The electronics box on a booster pump has a plastic lid that is taken off for wiring and service. The joint between them needs a seal.
- Joint outline: 240 x 268 mm outside, corners about 4 mm in radius, walls 3 mm thick on both parts.
- The joint is arched across the 268 mm: the box's rim follows a 670 mm radius.
- Screw posts fix the gap between the two rims at 3 mm, whatever the screw torque. Only four screws, near the corners, hold the lid.
- Protection IP55, in damp rooms.
- It stays on the lid when the lid comes off.
- 20,000 a year.

With four screws round a metre of joint, the lid would bow over a hard rubber seal. A soft foam needs little force, so I use closed-cell EPDM sponge, which doesn't soak up water.

The gap is fixed at 3 mm. A free height of 4.5 mm gives 1.5 mm of squeeze, a third of the height. That leaves enough to follow uneven rims and some bow between the screws.

Across the box the arch rises about 13.5 mm. A flat ring would have to be bent to it and could creep off a rim only 3 mm wide. So the ring is compression moulded to the arch. It is 3 mm wide, matching the walls, and 239.8 x 267.6 mm outside, so it doesn't stand out of the joint. Its plain section suits gluing to the lid.

The part in build123d (millimetres):

```python
"""Lid gasket. At its free thickness: lid and box squeeze it by a third, half of that from each side."""

from build123d import *

BOX_L = 240
BOX_W = 268
BOX_Z = 108
BOX_T = 3
SEAM_Z, SEAM_R, GASKET_T, GASKET_GAP = 165.5, 670, 4.5, 3
LID_TOP = 236
CUT, KEEP = Mode.SUBTRACT, Mode.INTERSECT


def level(z):
    return Plane.XY.offset(z)


def below_seam(lift=0):
    """All that lies under the arched joint of box and lid."""
    return Solid.make_cylinder(SEAM_R + lift, 2 * BOX_L, Plane((-BOX_L, 0, SEAM_Z - SEAM_R), x_dir=(0, 0, -1), z_dir=(1, 0, 0)))


squeeze = (GASKET_T - GASKET_GAP) / 2
with BuildPart() as part:
    with BuildSketch(level(BOX_Z)):
        RectangleRounded(BOX_L - 0.2, BOX_W - 0.4, 3.9)
        offset(amount=-BOX_T, mode=CUT)
    extrude(amount=LID_TOP - BOX_Z)
    add(below_seam(GASKET_GAP + squeeze), mode=KEEP)
    add(below_seam(-squeeze), mode=CUT)

result = part.part
```
